Design one length of the toothed rack that drives a welding robot's carriage.

- Five lengths lie end to end at a step of 999.03 mm; the pinion rolls across the joints.
- Pinion: module 3, 20 teeth, 20° pressure angle, upright axis, face 32 mm wide.
- Datum: the corner between a milled seat and a rib 4 mm high. The rack lies on the seat with its back to the rib.
- Pitch line 26 mm from the rib. The pinion's face spans 2 mm below to 30 mm above the seat.
- Seat threads: M8, 16 mm deep, 12 mm from the rib, eight per length at 125 mm pitch, centred.
- Load: 4,500 N along the rack at peak, with 1,640 N pushing it toward the rib.
- Dust and spatter; greased.
- 500 a year.

A step of 999.03 mm is exactly 106 teeth of module 3. The bar is cut 0.4 mm shorter and both ends lie in tooth gaps, so no tooth is split and neighbours can be set to pitch.

The section is 29 × 29 mm, which keeps the whole tooth width under the pinion's face. With one tooth carrying everything, 4,500 / (29 × 3 × 0.48) is about 110 MPa at its root. C45 takes that easily. The flanks are worse off: 190 × 2.5 × √(4,500 / (29 × 60)) is about 760 MPa, and untreated C45 endures some 500. So the teeth must be induction hardened, to about 55 HRC, which endures over 1,000 and also resists wear in the dust. The bar is sawn, drilled, chamfered and toothed with a cutter, then hardened and straightened. The teeth are 0.15 mm thin, for play.

Eight M8 screws sit in counterbores 9 mm deep, which leave 2.75 mm to the tooth roots. At about 16 kN each and a friction of 0.15 they hold 19 kN, four times the drive's peak. The sideways force goes into the rib.

A cutter leaves a radius of up to about 0.8 mm in the corner of seat and rib, and a rack with a sharp edge would ride on it. So the lower back edge has a 1 mm chamfer along its whole length, which clears the radius and leaves 3 mm of the rib's height to bear on.

The model, in FreeCAD:

```python
"""Rack. The pitch line is the x axis, the seat is z = 0 and the rib is at y = -26; the teeth point to +y, and the ends lie in gaps."""

import math
import FreeCAD as App
import Part
from FreeCAD import Vector

CLEAR = {3: 3.4, 4: 4.5, 5: 5.5, 6: 6.6, 8: 9, 10: 11, 12: 13.5, 16: 17.5, 20: 22}
COUNTERBORE = {3: 6.5, 4: 8, 5: 10, 6: 11, 8: 15, 10: 18}


class RACK:
    module = 3
    teeth = 106
    side = 29
    hole_from_back = 12
    holes = 8
    sunk = 9
    end_gap = 0.4
    backlash = 0.15
    chamfer = 1


RACK_STEP = RACK.teeth * math.pi * RACK.module


def row(count, pitch):
    return [(k - (count - 1) / 2) * pitch for k in range(count)]


RACK_SCREWS = row(RACK.holes, round(RACK_STEP / RACK.holes))
RACK_BACK = RACK.module - RACK.side

m, lean, end = RACK.module, math.tan(math.radians(20)), (RACK_STEP - RACK.end_gap) / 2
half = (math.pi * m / 2 - RACK.backlash) / 2
tooth = [(-half - 1.25 * m * lean, -1.25 * m), (-half + m * lean, m), (half - m * lean, m), (half + 1.25 * m * lean, -1.25 * m)]
teeth = [(x + dx, y) for x in row(RACK.teeth, math.pi * m) for dx, y in tooth]
outline = [(-end, RACK_BACK), (-end, -1.25 * m), *teeth, (end, -1.25 * m), (end, RACK_BACK)]
points = [Vector(x, y, 0) for x, y in outline]
rack = Part.Face(Part.makePolygon(points + points[:1])).extrude(Vector(0, 0, RACK.side))

# the lower back edge, clear of the cutter's radius between seat and rib
back_edge = [e for e in rack.Edges if abs(e.CenterOfMass.y - RACK_BACK) < 1e-4 and abs(e.CenterOfMass.z) < 1e-4]
rack = rack.makeChamfer(RACK.chamfer, back_edge)

# rack screws
bores = []
for x in RACK_SCREWS:
    y = RACK_BACK + RACK.hole_from_back
    bores.append(Part.makeCylinder(CLEAR[8] / 2, RACK.side + 1, Vector(x, y, -1)))
    bores.append(Part.makeCylinder(COUNTERBORE[8] / 2, RACK.sunk + 1, Vector(x, y, RACK.side - RACK.sunk)))
rack = rack.cut(bores)

result = rack
Part.show(result)
```
